An underwater vehicle has two ducted propellers that turn opposite ways, so that their torques cancel. This is the port one. Seen from astern, it turns anticlockwise to drive ahead.

- Shaft: 16 mm, stainless steel, with a 5 mm key 56 mm long. The hub fits between a thrust washer and a hub cap 72 mm further aft. The cap is 69 mm across where they meet.
- Duct: 256 mm inside at its throat. The blades' middle lies 46 mm behind the washer.
- Motor: 1,500 rpm, 10 N m lasting, 20 N m peak, no gearing.
- Vehicle speed: up to 2.6 m/s. It must also push at standstill (up to 590 N) and astern.
- Sea water with sand and weed.
- 25 a year.

The duct allows 250 mm across with 3 mm of tip clearance. At 25 turns a second, a pitch of 145 mm would advance 3.6 m/s. Against 2.6 m/s that leaves 28 percent slip to make thrust.

Four broad blades share the load. They widen outward to about 105 mm at the tip and thin from about 9 mm at the hub to under 4 mm. Their faces are flat and look aft, with the camber on the forward side. At 590 N each blade takes 148 N, about 50 mm out from the hub, which makes roughly 20 MPa at the root with the torque included. A 2 mm fillet eases that corner.

Twisted blades in one piece with their hub suit investment casting, which needs little finishing at 25 a year. A356 casts well and is light; paint guards it from the sea. The bore stays bare against the stainless shaft, where sea water would eat the aluminium, so it is packed with waterproof grease at each fitting. Only the hub is machined: faced to 72 mm, reamed to 16 mm and broached for the key.

The part in CadQuery (millimetres):

```python
"""Port propeller. Z is the shaft's axis and points forward; the hub meets the thrust washer at z = -370."""

import math
import cadquery as cq

SHAFT_END_R = 8
KEY_W = 5
KEY_ROOM = 2.3
HUB_FROM = -370
HUB_KNEE = -436
HUB_TO = -442
HUB_R = 36
HUB_END_R = 34.5
PROPELLER_R, PROPELLER_PITCH, PROPELLER_AT, BLADES = 125, 145, -416, 4  # at 1500 rpm it takes about 8.5 N m at 5 knots, and 11.5 at rest
BLADE_ROWS, BLADE_EDGE, BLADE_FILLET = [(20, 46, 10), (50, 62, 8.5), (80, 82, 6.5), (105, 98, 5), (128, 106, 3.5)], 1.8, 2  # radius, chord and thickness of foil sections with a flat face


def blade_section(r, chord, thickness):
    """A flat face that looks aft and a cambered back, thickest at about a third of the chord from the leading edge."""
    pitch = math.atan(PROPELLER_PITCH / (2 * math.pi * r))
    lead = cq.Vector(chord / 2 * math.cos(pitch), chord / 2 * math.sin(pitch))
    edge = cq.Vector(0, BLADE_EDGE)
    camber = cq.Vector(0, thickness / math.cos(pitch) - BLADE_EDGE)
    back = [lead + edge, lead * 0.85 + edge + camber * 1.5, lead * -0.2 + edge + camber * 1.15, edge - lead]
    return (
        cq.Workplane(cq.Plane((r, 0, PROPELLER_AT), (0, 1, 0), (1, 0, 0)))
        .bezier(back)
        .lineTo(-lead.x, -lead.y)
        .lineTo(lead.x, lead.y)
        .close()
        .val()
    )


tip = (
    cq.Workplane("XY", origin=(0, 0, PROPELLER_AT))
    .cylinder(100, PROPELLER_R)
    .rotate((0, 0, 0), (0, 0, 1), 180)
)
blade = cq.Workplane(obj=cq.Solid.makeLoft([blade_section(*row) for row in BLADE_ROWS])).intersect(tip)

casting = (
    cq.Workplane("XZ")
    .polyline([(0, HUB_TO), (HUB_END_R, HUB_TO), (HUB_R, HUB_KNEE), (HUB_R, HUB_FROM), (0, HUB_FROM)])
    .close()
    .revolve(360, (0, 0, 0), (0, 1, 0))
)
for k in range(BLADES):
    casting = casting.union(blade.rotate((0, 0, 0), (0, 0, 1), 45 + k * 360 / BLADES))


def at_blade_root(edge):
    middle = edge.positionAt(0.5)
    return edge.geomType() == "BSPLINE" and abs(math.hypot(middle.x, middle.y) - HUB_R) < 0.3


casting = casting.edges().filter(at_blade_root).fillet(BLADE_FILLET)

bore = cq.Workplane("XY", origin=(0, 0, HUB_TO)).circle(SHAFT_END_R).extrude(HUB_FROM - HUB_TO)
keyway = cq.Workplane("XY", origin=(0, 0, HUB_TO)).box(
    SHAFT_END_R + KEY_ROOM, KEY_W, HUB_FROM - HUB_TO, centered=(False, True, False)
)
starboard_propeller = casting.cut(bore).cut(keyway)

result = starboard_propeller.mirror("XZ")
```
